Two ball bearings, side by side, hold a slide's drive screw endwise. This part clamps their outer rings into an aluminium plate. Dimensions are in mm from the floor of a 46 mm register in that plate.
- Bearing seat: 28 across, opening in the floor. The outer rings' face lies 1 below the floor, or up to 1.5 below with a narrow pair, and must be clamped in either case.
- A 17 mm spacer turns through the middle.
- Plate threads: four M3 on a 36 circle, every 90°, 7 deep.
- Another part's spigot closes the register 5 above the floor. Nothing may touch it.
- Load: 720 N in work and 2,150 N in a stall, pushing outward.
- 300 a year, for use indoors.

Clamping must happen on the bearings and never on the register's floor. A nose 27.6 mm across therefore enters the seat. It is 1.6 long where the rings lie 1 below, so the flange stands 0.6 off the floor, and with the narrowest pair it still stands 0.1 off.

The flange is 4 thick. Its top comes 4.6 above the floor, which leaves 0.4 under the spigot, and countersunk screws keep the heads inside that. In a stall each of the four carries 2,150 / 4 = 540 N, or 107 MPa in an M3 thread.

A 23 mm bore clears the spacer by 3 all round and keeps the nose on the outer ring. The 45.9 mm outside drops into the register.

C45 steel keeps so thin a flange stiff. It is turned from bar, drilled in a jig and blackened, and the nose is ground so that it presses evenly.

The part in OpenSCAD (millimetres):

```openscad
// Retainer. z = 0 is the flange's underside, 0.6 above the register's floor with a full-width pair; the nose points down.

$fn = 192;
eps = 0.01;

BREAK = 0.3;
CLEAR_3 = 3.4;
REGISTER_D = 46;
SHOULDER_D = 23;
RETAINER_D = REGISTER_D - 0.1;
RETAINER_T = 4;
RETAINER_PCD = 36;
NOSE_D = 27.6;
RETAINER_NOSE = 1.6;  // the flange stays 0.6 off its floor, so that the narrowest matched pair of ISO 492 is clamped too
SINK_D = 6.72;

RETAINER_SCREWS = [0 : 90 : 270];

module body() {
    rotate_extrude()
        polygon([
            [SHOULDER_D / 2, -RETAINER_NOSE],
            [NOSE_D / 2 - BREAK, -RETAINER_NOSE],
            [NOSE_D / 2, -RETAINER_NOSE + BREAK],
            [NOSE_D / 2, 0],
            [RETAINER_D / 2 - BREAK, 0],
            [RETAINER_D / 2, BREAK],
            [RETAINER_D / 2, RETAINER_T - BREAK],
            [RETAINER_D / 2 - BREAK, RETAINER_T],
            [SHOULDER_D / 2, RETAINER_T]
        ]);
}

// A through hole with a 90 degree countersink in the top face.
module screw_hole() {
    sink = (SINK_D - CLEAR_3) / 2;

    translate([0, 0, -eps])
        cylinder(d = CLEAR_3, h = RETAINER_T + 2 * eps);
    translate([0, 0, RETAINER_T - sink])
        cylinder(r1 = CLEAR_3 / 2, r2 = SINK_D / 2 + eps, h = sink + eps);
}

difference() {
    body();
    for (a = RETAINER_SCREWS)
        rotate([0, 0, a])
            translate([RETAINER_PCD / 2, 0, 0])
                screw_hole();
}
```
